The gantry of a cutting machine stands on two hollow aluminium feet. At the end of its travel a foot's open end runs against a rubber buffer, 20 mm across, and needs something solid there to hit.

Measure from the foot's end, its centreline and the top of its floor. The hollow is 42 mm wide and 47 mm high; the floor is 5 mm thick. The buffer's axis is 12 mm above the floor, on the centreline. The floor has two countersunk M5 holes on the centreline, 9 and 23 mm in. A guide block lies flat against the floor's underside. The heads of its screws stand inside the hollow, 8.5 mm across, at 16 mm to either side and 20.5 mm in.

The blow is 1.5 kN along the foot. Two ends on each of two feet make 480 a year.

The buffer needs a full face to land on, so this is a plain block, flush with the foot's end: 20 mm wide, 25 mm high and 32 mm long. The buffer covers 2 to 22 mm of its height. Its width leaves 1.75 mm to the guide screws' heads on each side.

It is held from below, because the guide block allows nothing to stand out under the floor. Two blind M5 threads, 13 mm deep, take countersunk screws. The blow pushes the block inward along the floor, and the screws share 1.5 kN in shear, 750 N each. It lands 12 mm above the floor, so it also tips the block about its inner edge with 18 N m. With the screws 23 and 9 mm from that edge, the outer one is pulled with 18,000 x 23 / (23² + 9²) = 680 N. M5 screws bear several times both.

Aluminium 6061-T6 is ample, since the rubber spreads the blow. The piece is sawn from flat bar, drilled and tapped in a jig and anodised.

CAD program (CadQuery, mm):

```python
"""Striker."""

import cadquery as cq

COARSE = {3: 0.5, 4: 0.7, 5: 0.8, 6: 1, 8: 1.25, 12: 1.75, 16: 2}
STRIKER = (20, 32, 25)
STRIKER_SCREWS = (9, 23)


def blind_tapped(d, depth):
    """A thread of that depth, the tap drill three pitches deeper, and the drill's point."""
    core, drilled = d - COARSE[d], depth + 3 * COARSE[d]
    return (
        cq.Workplane("XZ")
        .polyline([
            (0, 0),
            (d / 2, 0),
            (d / 2, depth),
            (core / 2, depth),
            (core / 2, drilled),
            (0, drilled + 0.3 * core),
        ])
        .close()
        .revolve(360, (0, 0, 0), (0, 1, 0))
    )


w, length, h = STRIKER
striker = cq.Workplane("XY").box(w, length, h, centered=(True, False, False))
for y in STRIKER_SCREWS:
    striker = striker.cut(blind_tapped(5, 13).translate((0, y, 0)))

result = striker
```
